The deck of our toy quadcopter needs a cover that keeps two push buttons in place and hides a moulding mark. Heights are from the floor that the craft stands on; y runs to the tail from the craft's centre.

The cover sits in a recess 27.0 mm wide, from y −32.6 to 31.6, with its floor at z 45.9. The mark is a pad about 6.5 mm across at the centre, up to z 47.2. The buttons stand at x ±8, y 26.2. They are 4.35 mm across, with a 5.6 mm flange whose top lies at z 48.2 when released, and they end at z 50. They must move freely. At (0, −25) and (0, 24) the deck has 3.4 mm wells, 1.2 mm deep, with 1.7 mm holes through their floors.

The user's thumb rests on the cover while the other hand pulls the battery out toward the tail, and shouldn't slip. No fastening may show from above. We need 100,000 a year.

Nothing may show on top, so the panel is fixed from inside the craft. Two bosses reach down into the deck's wells, and 1.4 mm screws come up through the floors into 1.1 mm pilots. The bosses also locate the panel.

It is a shallow ABS tray, injection moulded, 26.8 × 64 mm, which leaves 0.1 mm a side in the recess. The roof is 1 mm thick with its underside at z 48.5. That clears the moulding pad by 1.3 mm and leaves the button flanges 0.3 mm of play, so the panel never holds a switch down. The button holes are 4.65 mm, smaller than the flanges, so the buttons can't fall out.

Fifteen crosswise ribs, 0.5 mm high, give the thumb its grip and end level with the buttons at z 50. They lie across the battery's pull, because the thumb could slide along lengthwise ones. Each is 22 mm long and 1.5 mm wide, and they stand at a pitch of 3.4 mm from y −29 to 18.6. The upper edge is bevelled. All of it draws straight off a core, and the gate sits on the rear rim, where the recess hides it.

The part in FreeCAD (millimetres):

```python
"""Top panel."""

from math import radians, sqrt, tan
import FreeCAD as App
import Part
from FreeCAD import Vector

WALL = 1.2
BOSS_DRAFT = 0.5
PLAY = 0.25
PANEL_W, PANEL_FRONT, PANEL_REAR, PANEL_R = 26.8, -32.5, 31.5, 3.5
PANEL_Z, PANEL_TOP, PANEL_BEVEL, PANEL_WALL = 45.9, 49.5, 1.4, 1
RIBS, RIB_PITCH, RIB_L, RIB_W, RIB_H, RIB_FRONT = 15, 3.4, 22, 1.5, 0.5, -29  # across the battery's pull; y of the first
BUTTON_AT = [(-8, 26.2), (8, 26.2)]
BUTTON_D = 4.4
PANEL_SCREWS, PANEL_CUP_Z = [(0, -25), (0, 24)], 43.5
SMALL_SCREW = dict(d=1.4, head=(2.7, 1.15), pilot=1.1, clear=1.7, boss=3.2, bore=3.1)


def post(at, d, z0, z1, draft=BOSS_DRAFT):
    """A round boss or core pin from z0 to z1: d across at its tip z1, thicker toward its root."""
    height = abs(z1 - z0)
    root = d / 2 + height * tan(radians(draft))
    base, way = Vector(*at, z0), Vector(0, 0, z1 - z0)
    return Part.makeCone(root, d / 2, height, base, way) if draft else Part.makeCylinder(d / 2, height, base, way)


def panel_outline(z, inset):
    x, r = PANEL_W / 2 - inset, PANEL_R - inset
    front, rear = PANEL_FRONT + inset, PANEL_REAR - inset
    m = r * (1 - sqrt(0.5))  # from the sharp corner to the middle of its arc, in x and y

    def line(a, b):
        return Part.LineSegment(Vector(*a, z), Vector(*b, z)).toShape()

    def arc(a, b, c):
        return Part.Arc(Vector(*a, z), Vector(*b, z), Vector(*c, z)).toShape()

    return Part.Wire([
        line((-x + r, front), (x - r, front)),
        arc((x - r, front), (x - m, front + m), (x, front + r)),
        line((x, front + r), (x, rear - r)),
        arc((x, rear - r), (x - m, rear - m), (x - r, rear)),
        line((x - r, rear), (-x + r, rear)),
        arc((-x + r, rear), (-x + m, rear - m), (-x, rear - r)),
        line((-x, rear - r), (-x, front + r)),
        arc((-x, front + r), (-x + m, front + m), (-x + r, front)),
    ])


def rib_outline(y, z, inset):
    r = RIB_W / 2 - inset
    x = (RIB_L - RIB_W) / 2
    return Part.Wire([
        Part.LineSegment(Vector(-x, y - r, z), Vector(x, y - r, z)).toShape(),
        Part.Arc(Vector(x, y - r, z), Vector(x + r, y, z), Vector(x, y + r, z)).toShape(),
        Part.LineSegment(Vector(x, y + r, z), Vector(-x, y + r, z)).toShape(),
        Part.Arc(Vector(-x, y + r, z), Vector(-x - r, y, z), Vector(-x, y - r, z)).toShape(),
    ])


def pilot(at, screw, z0, z1):
    """The pilot hole of a thread-forming screw, with its lead-in at z0."""
    way = 1 if z1 > z0 else -1
    return post(at, screw["pilot"], z0, z1, 0).fuse(post(at, screw["pilot"], z0 - way * 0.05, z0 + way * 0.25, 45))


roof = PANEL_TOP - PANEL_WALL
panel = Part.makeLoft([panel_outline(PANEL_Z, 0), panel_outline(PANEL_TOP - PANEL_BEVEL, 0.1), panel_outline(PANEL_TOP, PANEL_BEVEL)], True, True)
panel = panel.cut(Part.makeLoft([panel_outline(PANEL_Z, PANEL_WALL), panel_outline(roof - 0.8, PANEL_WALL + 0.1), panel_outline(roof, PANEL_WALL + 0.85)], True, True))

ribs = []
for k in range(RIBS):
    y = RIB_FRONT + k * RIB_PITCH
    ribs.append(Part.makeLoft([rib_outline(y, PANEL_TOP, 0), rib_outline(y, PANEL_TOP + RIB_H, RIB_H * tan(radians(20)))], True, True))
panel = panel.fuse(ribs)

panel = panel.cut([post(at, BUTTON_D + PLAY, PANEL_TOP + 1, roof - 0.1, 0) for at in BUTTON_AT])
panel = panel.fuse([post(at, SMALL_SCREW["boss"], roof, PANEL_CUP_Z + WALL) for at in PANEL_SCREWS])
panel = panel.cut([pilot(at, SMALL_SCREW, PANEL_CUP_Z + WALL, roof - 0.1) for at in PANEL_SCREWS])

result = panel.removeSplitter()
Part.show(result)
```
